This soft valve drives a pool cleaner: water at 3.8 m³/h must make it snap shut about four times a second, and suction led to its outside opens it again. Heights are from its lower face. Its neck seals in a rigid 38 mm throat from 4 to 22 mm, whose 46 mm nose it meets at 4 mm; above, the room widens to 47.4 mm by 42 mm. A 31 mm ring with a 0.6 mm barb stiffens the neck for 20 mm. From 118 mm a 28.4 mm tube with four barbs, 29 mm across, enters the outlet, clamped by a ring of 32.4 mm bore at 131 to 135 mm. The tube can stretch the valve by 3 mm. Debris of 7 mm must pass, suction is 0.4 bar with 0.7 bar peaks, and 60,000 a year are needed.

Water has to run fastest where the wall can give way. The round passage therefore flattens to a slit of 8 by 34.6 mm, 263 mm², where 3.8 m³/h runs at 4.0 m/s; 7 mm debris still passes. Its perimeter stays at 78 to 80 mm throughout, so the 2.8 mm wall closes mainly by bending, and the slit's ends are rounded to 4 mm to ease the folds. Six ribs stiffen the outlet's half so that it can't turn in.

Silicone of 60 Shore A suits the constant flexing in pool water. A 48 mm flange, three ribs 0.9 mm proud of the throat and a bead behind it seal and hold the neck. Both sockets are grooved for their barbs and 0.2 mm tight a side.

It is moulded from liquid silicone round one core and stripped off, so the bore has no seam. The outer seam runs on a raised bead along each fold.

The model, in build123d:

```python
"""Diaphragm."""

import math
from build123d import *

CARTRIDGE_AT = 32
THROAT_D = 38
THROAT_L = 18
DIAPHRAGM_AT, DIAPHRAGM_L, DIAPHRAGM_WALL = 28, 140, 2.8  # silicone of 60 Shore A
INLET_D, INLET_SQUEEZE = 48, 0.9  # its flange, and its ribs' oversize in the throat
BUSH_D = 31
BUSH_BORE = 27
BUSH_L = 20
BUSH_BARB = 0.6
WAIST = [(28, 12.8, 12.5), (37, 13.3, 11.6), (52, 15, 8.4), (66, 16.7, 5.2), (78, 17.3, 4), (88, 16.7, 5.2), (100, 14.6, 9), (110, 13, 12), (114, 12.8, 12.5)]  # z, half width and half height of a round-ended slit
FOLD_BEAD_D, FOLD_BEAD_H = 4.4, 1  # a bead along each fold carries the mould's seam
WAIST_RIBS, WAIST_RIB_T, WAIST_RIB_Z = (-7, 0, 7), 2.4, 86  # they keep the outlet's half from turning in
RING_Z = 131
RING_H = 4
RING_BORE = 32.4
PIPE_AT = 146
PIPE_D = 28.4


def outline(points, plane=Plane.XZ, corners=()):
    """A closed outline; corners lists (index, radius) of those that are rounded. On XZ it is a section to revolve."""
    with BuildSketch() as flat:
        with BuildLine():
            Polyline(points, close=True)
        make_face()
        for index, radius in corners:
            fillet(flat.vertices().sort_by_distance((*points[index], 0))[0], radius)
    return plane * flat.face()


def both_sides(half):
    return half + [(-x, y) for x, y in reversed(half) if x]


def pipe_barbs():
    r = PIPE_D / 2
    return [p for z in (0, 5, 10, 15) for p in ((r - 0.6, z), (r + 0.3, z + 4), (r - 0.6, z + 4.2))]


def bush_skin():
    r = BUSH_D / 2
    return [(r, 0), (r, BUSH_L - 4), (r + BUSH_BARB, BUSH_L - 3.9), (r - 0.6, BUSH_L)]


def waist(wall):
    with BuildPart() as tube:
        for z, a, b in WAIST:
            with BuildSketch(Plane.XY.offset(z)):
                SlotOverall(2 * (a + wall), 2 * (b + wall))
        loft()
    return tube.part


def diaphragm_bore():
    """The passage: a socket for the inlet ring, the flattened waist and a socket for the inner tube. Both sockets are grooved for their barbs."""
    (first, radius, _), last, socket, grip = WAIST[0], WAIST[-1][0], PIPE_AT - DIAPHRAGM_AT, 0.2
    inlet = [(r - grip, z) for r, z in bush_skin()]
    outlet = [(r - grip, z + socket) for r, z in pipe_barbs()]
    with BuildPart() as bore:
        add(waist(0))
        revolve(outline([(0, 0), *inlet, (BUSH_BORE / 2, BUSH_L), (radius + 0.3, first), (0, first)]), Axis.Z)
        revolve(outline([(0, last), (radius + 0.3, last), (radius + 0.3, socket), *outlet, (outlet[-1][0], DIAPHRAGM_L - 1), (PIPE_D / 2 + 0.5, DIAPHRAGM_L), (0, DIAPHRAGM_L)]), Axis.Z)
    return bore.part


(first, radius, _), last, throat = WAIST[0], WAIST[-1][0], THROAT_D / 2
flange, skin, groove = CARTRIDGE_AT - DIAPHRAGM_AT, radius + DIAPHRAGM_WALL + 0.6, RING_BORE / 2
ribs = [p for z in (8, 12, 16) for p in ((throat - 1, z - 1.3), (throat + INLET_SQUEEZE, z - 0.4), (throat + INLET_SQUEEZE, z + 0.4), (throat - 1, z + 1.3))]
bead = [(throat - 1, flange + THROAT_L), (throat + 1.1, flange + THROAT_L + 2.5), (throat + 1.1, flange + THROAT_L + 3.5)]
slit = min(b for _, _, b in WAIST)
with BuildPart() as fold:
    for z, a, _ in WAIST[1:-1]:
        with BuildSketch(Plane.XY.offset(z)):
            with Locations((a + DIAPHRAGM_WALL + FOLD_BEAD_H - FOLD_BEAD_D / 2, 0)):
                Circle(FOLD_BEAD_D / 2)
    loft()
with BuildPart() as diaphragm:
    add([waist(DIAPHRAGM_WALL), fold.part, fold.part.mirror(Plane.YZ)])
    for x in WAIST_RIBS:
        crest = math.sqrt(skin ** 2 - x ** 2)
        rib = [(slit + DIAPHRAGM_WALL, WAIST_RIB_Z), (crest, WAIST_RIB_Z + 10), (crest, last + 1)]
        extrude(outline(both_sides(rib), Plane.YZ.offset(x)), WAIST_RIB_T / 2, both=True)
    revolve(outline([(0, 0), (INLET_D / 2 - 0.5, 0), (INLET_D / 2, 0.5), (INLET_D / 2, flange), (throat - 1, flange), *ribs, *bead, (skin, first), (0, first)]), Axis.Z)
    revolve(outline([(0, last), (skin, last), (groove + 1.4, last + 3), (groove + 1.4, RING_Z), (groove, RING_Z),
                     (groove, RING_Z + RING_H), (groove + 1.2, RING_Z + RING_H), (groove + 0.4, DIAPHRAGM_L), (0, DIAPHRAGM_L)]), Axis.Z)
    add(diaphragm_bore(), mode=Mode.SUBTRACT)

result = diaphragm.part
```
